- Sloping upper member of a free-standing frame; a clear panel is screwed to the frame, and tube ends are squared against it.
- Datum: where the front post's centreline meets the floor. The post ends at 830 mm up. The frame's level top member starts 657 mm along and 981 mm up. This piece joins those two points.
- Both neighbours are 38.1 mm square tube with 3 mm walls, welded on in the same plane.
- The panel lies on one flat face of all three. It needs two M6 rivet nuts here, in 9 mm holes, each 80 mm from a joint's centre.
- Load: about 480 N square to the panel, when a 244 kg tube is slid up to it.
- 60 a year.

The neighbours settle the section: the same 38.1 x 3 mm square tube gives a flush face for the panel and corners that match all round. What is left is length and angles.

Between the two joint centres it measures 674 mm and rises at 12.9°. Each corner is mitred at half its turn, 38.5° at the post and 6.5° at the top. A mitre closes the tube's ends, so no caps are needed, and two saw cuts make the piece.

The load hardly troubles it. 480 N at mid-length makes 81 N m, and the tube's section modulus, with its rounded corners, is 4,350 mm³, so 19 MPa. The two 9 mm holes go through one wall only, on the panel's side. A 3 mm wall is too thin for a lasting M6 thread, which is why rivet nuts are used.

CAD program (build123d, mm):

```python
"""Stand slope. The origin is the joint's centre at the front post; Z runs up along the tube, and X points out to the panel."""

import math
from build123d import *

def row(first, last, count):
    return [first + (last - first) * k / (count - 1) for k in range(count)]


STAND_SPAN = 741
STAND_Z = 105
TUBE, TUBE_WALL, TUBE_R = 38.1, 3, 4
STAND_NODES = [(0, STAND_Z), (0, 830), (657, 981), (1040, 981), (1040, 820), (STAND_SPAN, 610), (STAND_SPAN, STAND_Z)]
STAND_SCREWS, STAND_SCREW_END = (3, 2, 2, 0, 2, 2), 80
RIVET_NUT_D = 9
X = Vector(1, 0, 0)
Z = Vector(0, 0, 1)
BASE = (Align.CENTER, Align.CENTER, Align.MIN)
CUT = Mode.SUBTRACT


def stand_tube(k):
    """Length, heading and the two mitre angles of the k-th tube round the panel."""
    legs = [Vector(q) - Vector(p) for p, q in zip(STAND_NODES, STAND_NODES[1:])]
    heading = [math.degrees(math.atan2(leg.Y, leg.X)) for leg in legs]
    turns = [0, *((after - before) / 2 for before, after in zip(heading, heading[1:])), 0]
    return legs[k].length, heading[k], -turns[k], turns[k + 1]


def stand_screws(k):
    return row(STAND_SCREW_END, stand_tube(k)[0] - STAND_SCREW_END, STAND_SCREWS[k])


def at(origin, z=Z, x=None):
    """A place whose own Z and X point as given."""
    return Location(Plane(origin, x_dir=x, z_dir=z))


def boss(d, z0, z1, points=((0, 0),), mode=Mode.ADD, place=Location()):
    with Locations(*(place * Pos(*p, z0) for p in points)):
        Cylinder(d / 2, z1 - z0, align=BASE, mode=mode)


def tube_section(w, h, wall, r):
    with BuildSketch() as section:
        RectangleRounded(w, h, r)
        RectangleRounded(w - 2 * wall, h - 2 * wall, r - wall, mode=CUT)
    return section.sketch


k = 1

length, _, first, last = stand_tube(k)
with BuildPart() as tube:
    extrude(Plane.XY.offset(-TUBE) * tube_section(TUBE, TUBE, TUBE_WALL, TUBE_R), length + 2 * TUBE)
    split(bisect_by=Plane(Rot(X=first)), keep=Keep.TOP)
    split(bisect_by=Plane(Pos(Z=length) * Rot(X=last)), keep=Keep.BOTTOM)
    for z in stand_screws(k):
        boss(RIVET_NUT_D, 0, TUBE, mode=CUT, place=at((0, 0, z), X))

result = tube.part
```
